Water leaves the autoclave's chamber through the floor, and this part joins the floor to the drain tube. The floor is stainless 304, 2 mm thick and flat here, with a 14.2 mm hole. The tube is stainless too, 10 mm outside with a 1 mm wall, and comes up square to the floor on the hole's axis. Both joints are permanent and must stay tight at 0.165 MPa and 126 °C, and through a water test at 0.25 MPa. No ledge may hold water back inside the chamber, and the tube's full 8 mm bore should stay open. The tube must find its depth by itself before it is joined. We need 4,000 a year, one per unit.

Both neighbours are 304, so I turn this part from 304 bar and TIG weld it to them.

A 14 mm spigot fits the floor's 14.2 mm hole and is 2 mm long, so it ends flush with the inside and leaves no ledge. The 18 mm body below it gives a 2 mm shoulder that sets the height against the floor.

From below, a 10.1 mm socket, 6 mm deep, takes the tube. The bore then narrows to 8 mm, which gives the tube a stop 1 mm wide and continues its own bore without a step.

The body is 8 mm long. A 2 mm chamfer at its lower end thins the wall round the socket from 4 to 2 mm there. That is nearer to the tube's 1 mm, so both edges melt together in the weld.

CAD program (CadQuery, mm):

```python
"""Drain boss."""

import cadquery as cq

WALL = 2
DRAIN_SPIGOT = 14
DRAIN_D, DRAIN_WALL, DRAIN_SEAT_D, DRAIN_BOSS_D, DRAIN_BOSS_H, TUBE_SEAT = 10, 1, 10.1, 18, 8, 6

result = (
    cq.Workplane("XY")
    .circle(DRAIN_BOSS_D / 2)
    .extrude(-DRAIN_BOSS_H)
    .faces("<Z")
    .chamfer(2)
    .faces(">Z")
    .workplane()
    .circle(DRAIN_SPIGOT / 2)
    .extrude(WALL)
    .faces("<Z")
    .workplane()
    .cboreHole(DRAIN_D - 2 * DRAIN_WALL, DRAIN_SEAT_D, TUBE_SEAT)
)
```
